A robot arm stands on a rectangular steel pedestal, 650 × 580 mm outside. This part forms each of its two 580 mm sides.

Datum: the pedestal's centre, at floor level.
- Carries a flat plate whose underside is 200 mm above the floor
- The plate has M12 threads 295 mm out from the centre and ±180 mm along the rail; their screws enter from below
- M16 floor anchors stand directly under those threads and are tightened from above
- Meets a 650 mm rail at a right angle at each end
- 8 mm ribs will be fitted at ±152 mm along it
- Load: the shoulder drive's peak moment of 7.5 kNm, shared by two rails 590 mm apart, or 12.7 kN up or down on each
- Indoors, with dust and splashes
- 400 a year

Both rows of fasteners must be reached with a spanner, which rules out a closed tube. A 200 × 75 × 10 mm channel in S235, with its flanges turned outward, leaves them open and fills the 200 mm height without building up.

The web carries the load between plate and floor: 12,700 N over 430 × 10 mm is 3 MPa. Screws and anchors pull 40 mm from the web's middle, so it also bends: 12,700 × 40 / (430 × 10² / 6) is 71 MPa. Together that is 74 MPa, under a third of the 235 MPa at which S235 yields. The flanges would bend first, but the ribs stiffen them 28 mm from each hole. The holes lie 45 mm from the web's back.

Both ends are sawn at 45°. The rail is 580 mm long at the flange tips and 430 mm at the web, and meets its neighbour over the whole section for welding. The top flange has two 13.5 mm holes for M12, and the bottom flange two of 18 mm for the anchors. Beyond the saw, it needs only a drill jig.

The part in build123d (millimetres):

```python
"""Cross rail, along y, with its flanges toward +x, away from the pedestal's centre.

The origin is on the web's back at mid-length and mid-height: 250 mm out from that centre and 100 mm above the floor.
"""

import math
from collections import namedtuple
from build123d import *

LEAD_IN = 0.5
CENTRE = (0, 0)
PITCH = {3: 0.5, 4: 0.7, 5: 0.8, 6: 1, 8: 1.25, 10: 1.5, 12: 1.75, 16: 2}
TAP_DRILL = {3: 2.5, 4: 3.3, 5: 4.2, 6: 5, 8: 6.8, 10: 8.5, 12: 10.2, 16: 14}
CLEAR = {3: 3.4, 4: 4.5, 5: 5.5, 6: 6.6, 8: 9, 10: 11, 12: 13.5, 16: 18.5}


def polar(radius, angle, about=CENTRE):
    return about[0] + radius * math.cos(math.radians(angle)), about[1] + radius * math.sin(math.radians(angle))


CHANNEL_H, CHANNEL_W, CHANNEL_T = 200, 75, 10
PLATE_W = 590
FRAME_W = PLATE_W - 10
RAIL_HOLE, RAIL_HOLE_OUT, ANCHOR_D = 180, 45, 18


def point(axis, spot, level):
    u, v = spot[:2]
    return Vector({"X": (level, u, v), "Y": (u, level, v), "Z": (u, v, level)}[axis[-1]])


def sign(side):
    return -1 if side[0] == "-" else 1


def facing(side, level=0, spot=CENTRE, turn=0):
    """The plane at that level which looks toward side, its x turned about the axis."""
    return Plane(point(side, spot, level), point(side, polar(1, turn), 0), point(side, CENTRE, sign(side)))


def outline(axis, level, corners):
    """A closed outline through corners (u, v) or (u, v, radius)."""
    spots, ends = [point(axis, c, level) for c in corners], []
    for k, (corner, p) in enumerate(zip(corners, spots)):
        if len(corner) == 2:
            ends.append((p, None, p))
            continue
        a, b = (spots[k - 1] - p).normalized(), (spots[(k + 1) % len(spots)] - p).normalized()
        half, r = math.radians(a.get_angle(b)) / 2, corner[2]
        ends.append((p + a * r / math.tan(half), p + (a + b).normalized() * (r / math.sin(half) - r), p + b * r / math.tan(half)))
    edges = []
    for (start, middle, end), following in zip(ends, ends[1:] + ends[:1]):
        edges += [Edge.make_three_point_arc(start, middle, end)] if middle else []
        edges.append(Edge.make_line(end, following[0]))
    return Wire(edges)


def oblong(u0, u1, v0, v1, radius=0):
    return [(u, v, radius) if radius else (u, v) for u, v in ((u0, v0), (u1, v0), (u1, v1), (u0, v1))]


def prism(axis, corners, start, end):
    return Solid.extrude(Face(outline(axis, start, corners)), point(axis, CENTRE, end - start))


def spun(axis, profile, spot=CENTRE):
    """A profile of (radius, level) or (radius, level, fillet), revolved about the axis through spot."""
    face = Face(outline("Y", 0, profile))
    return Solid.revolve(face, 360, Axis.Z).moved(facing(axis[-1], 0, spot, 17).location)


def rod(axis, diameter, start, end, spot=CENTRE):
    return Solid.make_cylinder(diameter / 2, abs(end - start), facing(axis[-1], min(start, end), spot))


def turned_about_z(solid, angle):
    return solid.rotate(Axis.Z, angle)


Cut = namedtuple("Cut", "name kind side spots size top bottom cored island place", defaults=(0, 0, Location()))
POCKET_R = 11


def corner_radius(cut):
    return cut.size[1] / 2 if cut.kind == "keyway" else (*cut.size, POCKET_R)[3]


def tap_reach(cut):
    """The level to which a blind thread's core hole is drilled."""
    return cut.bottom - sign(cut.side) * 2 * PITCH[cut.size]


def removed_by(cut, spot):
    place, depth = cut.place * facing(cut.side, cut.top, spot).location, abs(cut.top - cut.bottom)
    if isinstance(cut.size, tuple):
        (length, width, turn), radius = cut.size[:3], corner_radius(cut) - 0.01 * (cut.kind == "keyway")
        return [turned_about_z(prism("Z", oblong(-length / 2, length / 2, -width / 2, width / 2, radius), -depth, 0), turn * sign(cut.side) * (-1 if "Y" in cut.side else 1)).moved(place)]
    r = cut.size / 2
    if cut.kind == "seat":
        return [spun("Z", [(0, -depth), (r, -depth), (r, -LEAD_IN), (r + LEAD_IN, 0), (0, 0)]).moved(place)]
    if cut.island:
        return [spun("Z", oblong(cut.island / 2, r, -depth, 0)).moved(place)]
    if cut.kind == "tap":
        core, reach = TAP_DRILL[cut.size] / 2, abs(cut.top - tap_reach(cut))
        return [spun("Z", [(0, -reach), (core, -reach), (core, -depth), (r, -depth), (r, 0), (0, 0)]).moved(place)]
    return [rod(cut.side, cut.size, cut.top, cut.bottom, spot).moved(cut.place)]


def machine(cuts):
    """Takes the features out of the part that is being built."""
    for cut in cuts:
        add([solid for spot in cut.spots for solid in removed_by(cut, spot)], mode=Mode.SUBTRACT)


RAIL_CUTS = [Cut(name, "drill", side, [(RAIL_HOLE_OUT, y) for y in (-RAIL_HOLE, RAIL_HOLE)], d, sign(side) * CHANNEL_H / 2, sign(side) * (CHANNEL_H / 2 - CHANNEL_T))
             for name, side, d in (("pedestal screws", "+Z", CLEAR[12]), ("floor anchors", "-Z", ANCHOR_D))]
length = FRAME_W

with BuildPart() as rail:
    with BuildSketch(Plane.XZ):
        Rectangle(CHANNEL_W, CHANNEL_H, align=(Align.MIN, Align.CENTER))
        with Locations((CHANNEL_T, 0)):
            Rectangle(CHANNEL_W, CHANNEL_H - 2 * CHANNEL_T, align=(Align.MIN, Align.CENTER), mode=Mode.SUBTRACT)
    extrude(amount=length / 2, both=True)
    with BuildSketch():
        Polygon((0, CHANNEL_W - length / 2), (CHANNEL_W, -length / 2), (CHANNEL_W, length / 2), (0, length / 2 - CHANNEL_W), align=None)
    extrude(amount=CHANNEL_H, both=True, mode=Mode.INTERSECT)
    machine(RAIL_CUTS)

result = rail.part
```
